This part joins both legs of a 35 kg walking robot to its waist. x points left, y back, z up; the hip axis runs along x at z = 665.

- Two hip drives, Ø86 and 58 long, lie on that axis with output faces at x = ±61. In front of each face come a 2.5 mm flange and a Ø66 pilot, with six M3 threads on Ø80 and two Ø4 dowels on Ø76. An output dowel stands 10.8 mm proud.
- A waist drive, Ø86, stands upright with its rear face at z = 713.5. It has a Ø41 boss 2.5 deep, six M3 threads and two Ø3 dowels on Ø80.
- The hip drives must go in and out with the waist drive in place.
- Covers fix at y = ±47, x = ±19, z = 711. A sensor with two M2 screws 11 mm apart sits in front at z = 698.
- Leg cables pass from the waist to the rear face.
- Peak loads at each hip: 88 N m about x, 120 N m about y.
- 3,000 a year.

The hip drives have to pass the waist drive, so they come from below. That makes the body a half barrel, open downward, with a tower on top. It also suits die casting in A380: the die parts at the hip axis and both halves draw vertically.

The barrel's inside radius is 43.4 mm, which leaves 0.4 round the drives, and its wall is 3.6 mm. At each end a 4 mm ring runs all the way round the output, because an open ring would spread under the 120 N m. A notch in each ring's lower rim lets the output dowel pass on the way up.

The waist drive stands on a 4.8 mm plate, bored for its boss. Arches in the front and rear skirts let the cables through.

Ring faces, pilots, top and cover lands are milled, since drives and covers locate there. The hip drives' screws are countersunk from outside the rings, where a driver reaches them.

The model, in CadQuery:

```python
"""Pelvis frame."""

import math
import cadquery as cq

HIP_Z = 665
WAIST_Z = HIP_Z + 104  # output face of the waist drive
WALL = 4
STOCK = 0.5
LEAD_IN = 0.4
PITCH = {2: 0.4, 2.5: 0.45}
CLEARANCE = {3: 3.4}
SUNK_HEAD = {3: 6.72}  # ISO 10642
DRILL_POINT = math.tan(math.radians(20))  # 140 degree drills
TAP_RUNOUT = 2.5  # pitches that the drill goes beyond the thread
COVER_SCREW = 2.5
RING_PLATE = 2.5
LID_BOSS = 41
LID_BOSS_HEIGHT = 2.5
DOWEL_PLAY = 0.02

# the large drive
DRIVE_D, DRIVE_LENGTH, DRIVE_CIRCLE, DRIVE_SCREW, DRIVE_PILOT = 86, 58, 80, 3, 66
FRONT_PIN, REAR_PIN = 4, 3  # dowels between a large drive and its frame
REAR_PLATE = 5

HIP_OUTPUT = 61
PELVIS_TOP = WAIST_Z + LID_BOSS_HEIGHT - DRIVE_LENGTH
SENSOR_HOLES = [(-5.5, 0), (5.5, 0)]
PELVIS_BARREL = 47
PELVIS_ROOM = DRIVE_D / 2 + 0.4
PELVIS_LAND, PELVIS_STUDS = 47, [(-19, 0), (19, 0)]
SKIRT_ARCH = HIP_Z + 21  # the looms pass under the arch
PELVIS_SENSOR = (0, HIP_Z + 33)


def polar(radius, angles):
    return [(radius * math.cos(math.radians(a)), radius * math.sin(math.radians(a))) for a in angles]


def pad(width, depth, r, z0, z1, draft, x=0):
    """A prism on a rectangle with round corners at z0 that narrows toward z1 (widens, with a negative draft)."""
    inset = abs(z1 - z0) * math.tan(math.radians(draft))
    base = cq.Sketch().rect(width, depth).vertices().fillet(r)
    end = cq.Sketch().rect(width - 2 * inset, depth - 2 * inset).vertices().fillet(r - inset)
    return (
        cq.Workplane("XY", origin=(x, 0, z0))
        .placeSketch(base, end.moved(cq.Location((0, 0, z1 - z0))))
        .loft(ruled=True)
    )


def barrel(r):
    """A cylinder along the hip pitch axis."""
    return cq.Workplane("YZ", origin=(-80, 0, HIP_Z)).circle(r).extrude(160)


def bore(body, plane, spots, d, depth):
    """A fit, with a lead-in."""
    return body.copyWorkplane(cq.Workplane(plane)).pushPoints(spots).cskHole(d, d + 2 * LEAD_IN, 90, depth)


mounts = polar(DRIVE_CIRCLE / 2, range(0, 360, 60))
front_pins, rear_pins = polar(DRIVE_CIRCLE / 2 - 2, (90, 270)), polar(DRIVE_CIRCLE / 2, (30, 150))

# A barrel that opens downward: the hip pitch drives lie in it, each on a ring at its end,
# and the waist drive stands on a tower in its middle.
inside, top, slope = HIP_OUTPUT + RING_PLATE, PELVIS_TOP + STOCK, 1
outside, taper = inside + WALL, STOCK + PELVIS_BARREL * math.tan(math.radians(slope))

lean = math.atan2(15, -13) - math.acos((2 - 9) / math.hypot(13, 15))
foot = (21 + 2 * math.cos(lean), HIP_Z - 3 + 2 * math.sin(lean))
shoulder = (8 + 9 * math.cos(lean), SKIRT_ARCH - 9 + 9 * math.sin(lean))
middle = (lean + math.pi / 2) / 2
bend = (8 + 9 * math.cos(middle), SKIRT_ARCH - 9 + 9 * math.sin(middle))
arch = (
    cq.Workplane("XZ", origin=(0, 60, 0))
    .moveTo(-foot[0], foot[1])
    .lineTo(*foot)
    .lineTo(*shoulder)
    .threePointArc(bend, (8, SKIRT_ARCH))
    .lineTo(-8, SKIRT_ARCH)
    .threePointArc((-bend[0], bend[1]), (-shoulder[0], shoulder[1]))
    .close()
    .extrude(120)
)

room = (
    barrel(PELVIS_ROOM)
    .intersect(pad(2 * (inside - taper), 120, 1.5, HIP_Z, HIP_Z + 50, slope))
    .union(pad(97 - 8.8, 96.8 - 8.8, 22 - 4.4, HIP_Z, PELVIS_TOP - REAR_PLATE + 0.2, slope))
    .union(arch)
)

frame = (
    barrel(PELVIS_BARREL)
    .intersect(pad(2 * (outside + taper), 120, 1.5, HIP_Z, HIP_Z + 50, slope))
    .union(pad(97, 96.8, 22, HIP_Z, top, slope))
    .cut(room)
)

# the outputs' dowels pass the rings' rims here
notch = pad(2 * (inside + 0.1), 24, 1.5, HIP_Z - PELVIS_ROOM + 3, HIP_Z - PELVIS_BARREL - 1, -slope)
for k in (1, -1):
    ring = barrel(PELVIS_BARREL).intersect(
        pad(WALL + 2 * taper, 120, 1.5, HIP_Z, HIP_Z - 50, slope, x=k * (inside + outside) / 2)
    )
    frame = frame.union(ring.cut(notch))

# the outer faces of the rings and the top of the tower
frame = frame.intersect(cq.Workplane("XY", origin=(0, 0, PELVIS_TOP - 100)).box(2 * outside, 200, 200))

# the waist drive's seat; its screws come from below
seat = cq.Plane(origin=(0, 0, PELVIS_TOP), xDir=(1, 0, 0), normal=(0, 0, 1))
frame = bore(frame, seat, [(0, 0)], LID_BOSS, REAR_PLATE + 1.5)
frame = bore(frame, seat, rear_pins, REAR_PIN + DOWEL_PLAY, REAR_PLATE + 0.5)
below = cq.Plane(origin=(0, 0, PELVIS_TOP - REAR_PLATE - 1), xDir=(1, 0, 0), normal=(0, 0, -1))
frame = (
    frame.copyWorkplane(cq.Workplane(below))
    .pushPoints(mounts)
    .cskHole(CLEARANCE[DRIVE_SCREW], SUNK_HEAD[DRIVE_SCREW] + 2, 90, REAR_PLATE + 1.3)
)

# threads for the covers' screws
r, core = COVER_SCREW / 2, COVER_SCREW / 2 - PITCH[COVER_SCREW] / 2
floor = 7 + TAP_RUNOUT * PITCH[COVER_SCREW]
tapped = (
    cq.Workplane("XZ")
    .polyline([(0, -floor - core * DRILL_POINT), (core, -floor), (core, -7), (r, -7), (r, 1), (0, 1)])
    .close()
    .revolve(360, (0, 0, 0), (0, 1, 0))
    .val()
)

for k in (1, -1):
    # the hip pitch drive's ring
    face = cq.Plane(origin=(k * outside, 0, HIP_Z), xDir=(0, 1, 0), normal=(k, 0, 0))
    frame = bore(frame, face, [(0, 0)], DRIVE_PILOT, WALL + 2.5)
    frame = (
        frame.copyWorkplane(cq.Workplane(face))
        .pushPoints(mounts)
        .cskHole(CLEARANCE[DRIVE_SCREW], SUNK_HEAD[DRIVE_SCREW], 90, WALL + 2.5)
    )
    frame = bore(frame, face, front_pins, FRONT_PIN + DOWEL_PLAY, WALL + 2.5)
    frame = frame.cut(cq.Workplane(face).workplane(offset=-WALL).circle((DRIVE_D + 0.4) / 2).extrude(-4))

    # the land for the cover
    frame = frame.cut(
        cq.Workplane("XY", origin=(0, k * (PELVIS_LAND + 1), (HIP_Z + top) / 2)).box(92, 2, top - HIP_Z + 24)
    )
    land = cq.Plane(origin=(0, k * PELVIS_LAND, PELVIS_TOP - REAR_PLATE / 2), xDir=(1, 0, 0), normal=(0, k, 0))
    frame = (
        frame.copyWorkplane(cq.Workplane(land))
        .pushPoints(PELVIS_STUDS)
        .cutEach(lambda loc: tapped.moved(loc), True)
    )

# the sensor's threads go through the wall
frame = (
    frame.copyWorkplane(cq.Workplane("XZ", origin=(PELVIS_SENSOR[0], -PELVIS_LAND, PELVIS_SENSOR[1])))
    .pushPoints(SENSOR_HOLES)
    .hole(2, 5)
)

result = frame
```
